A sprung guard must stay shut over a live sample until a thumb presses this latch. It turns on a 3 mm steel pin, our datum. The deck rises rearward at 25 degrees.

Along and square to the deck: the shut guard's front wall is 1 mm ahead of the pin and 2.5 mm thick. Its window is 16 mm wide and runs from 17 to 21.8 mm up. The surrounding plate's top is 19.3 mm up. The deck opening's front edge is 30.5 mm ahead, 14.3 mm up.

Level and plumb: the sample well's underside is 5 mm above the pin. Its front wall's outer face is 11.6 mm ahead, with a notch 15.5 mm wide whose sill is 11.5 mm up. A 5 mm coil spring, 10.6 mm long when fitted, pushes with 5.7 N from a wall 8.1 mm behind, 10.5 mm below the pin. From 1.5 mm below the pin up to the well, a rib 8.5 mm wide in the middle of that wall stands only 6.2 mm behind.

The closing guard must push the latch aside unaided. Thumbs may press with 100 N. 300 a year, no grease.

Acetal slides dry on the steel pin and on the plastic guard. The latch is milled lying on its side, so one profile holds nearly every feature, and 300 a year need no mould. It is 15 mm wide, with 0.25 mm each side in the notch.

The body goes round the well's front wall like a C. The hook's nose is almost square above the pin, so a pull on the guard has hardly any lever to turn it. It reaches 1.3 mm into the window, and 7 degrees of swing draws it back 17.3 × sin 7 = 2.1 mm. A 25 degree ramp on top lets the guard push it aside.

The pad is dimpled 16 mm ahead of the pin, so the thumb starts it with 5.7 × 10.5 / 16 = 3.7 N plus friction. Its front edge is an arc of 33 mm about the pin and keeps 0.6 mm from the deck throughout the swing.

The tail meets the wall behind it and ends the travel. At 100 N square on the pad the neck bends with 100 × 5.1 / 68 = 7.5 MPa.

CAD program (FreeCAD, mm):

```python
"""Latch."""

import FreeCAD as App
import Part
from FreeCAD import Vector

SLOPE = 25
RIM = App.Placement(Vector(0, 0, 0), App.Rotation(Vector(1, 0, 0), SLOPE))
WALL = 2
PIN_FREE = 3.2
WELL_FRONT = -61.6
LATCH_AT = (0, -52, -40)
LATCH_W = 15
HOOK_H, HOOK_T, PAD_H, PAD_R, DIMPLE_AT, DIMPLE_R, DIMPLE_DEPTH = 17.3, 3.8, 24.5, 33, -16, 10, 1
LATCH_BACK = 6.4
LATCH_DROP = 14
SPRING_Z = -10.5
SEAT_D = 5.5
SEAT_DEPTH = 9


def level(plane, y):
    """Height of a sloping plane at y."""
    y_dir = plane.Rotation.multVec(Vector(0, 1, 0))
    return plane.Base.z + (y - plane.Base.y) * y_dir.z / y_dir.y


def latch_section():
    """Hook, thumb pad and spring tail, about the latch's pin, with the corners to round and their radii. The hook stands square over the pin, so the lid can't lever it out."""
    up = lambda u, v: RIM.multVec(Vector(0, u, v))
    on_pad = lambda v: up(-(PAD_R ** 2 - v ** 2) ** 0.5, v)
    wall = WELL_FRONT - WALL - 0.1 - LATCH_AT[1]
    hook_plane = RIM * App.Placement(Vector(0, 0, HOOK_H), App.Rotation())
    throat = Vector(0, wall, level(hook_plane, wall))
    outline = Part.makePolygon([
        on_pad(HOOK_H - 1), Vector(0, -6, -5), Vector(0, -6, -LATCH_DROP),
        Vector(0, LATCH_BACK, -LATCH_DROP), Vector(0, LATCH_BACK, -5),
        Vector(0, LATCH_BACK - WALL, 4), Vector(0, wall, 2), throat,
        up(0.3, HOOK_H), up(0.3, HOOK_H + 0.4),
        up(-1.3, HOOK_H + HOOK_T), up(-8, HOOK_H + HOOK_T), up(-9.5, PAD_H), on_pad(PAD_H),
    ])
    pad = Part.Arc(on_pad(PAD_H), on_pad((PAD_H + HOOK_H - 1) / 2), on_pad(HOOK_H - 1))
    section = Part.Face(Part.Wire(outline.Edges + [pad.toShape()]))
    corners = ((Vector(0, -6, -5), 3.5), (Vector(0, wall, 2), 2.2), (throat, 2.2),
               (up(-8, HOOK_H + HOOK_T), 2.2), (up(-9.5, PAD_H), 2), (on_pad(PAD_H), 4))
    return section, corners


section, corners = latch_section()
latch = section.translated(Vector(-LATCH_W / 2, 0, 0)).extrude(Vector(LATCH_W, 0, 0))
for corner, radius in corners:
    edges = [e for e in latch.Edges if e.CenterOfMass.distanceToPoint(corner) < 0.01]
    latch = latch.makeFillet(radius, edges)

pin = Part.makeCylinder(PIN_FREE / 2, LATCH_W + 2, Vector(-LATCH_W / 2 - 1, 0, 0), Vector(1, 0, 0))
dimple = Part.makeSphere(DIMPLE_R, RIM.multVec(Vector(0, DIMPLE_AT, PAD_H + DIMPLE_R - DIMPLE_DEPTH)), Vector(1, 0, 0))
seat = Part.makeCylinder(SEAT_D / 2, SEAT_DEPTH, Vector(0, LATCH_BACK, SPRING_Z), Vector(0, -1, 0))
latch = latch.cut(pin).cut(dimple).cut(seat)

result = latch
Part.show(result)
```
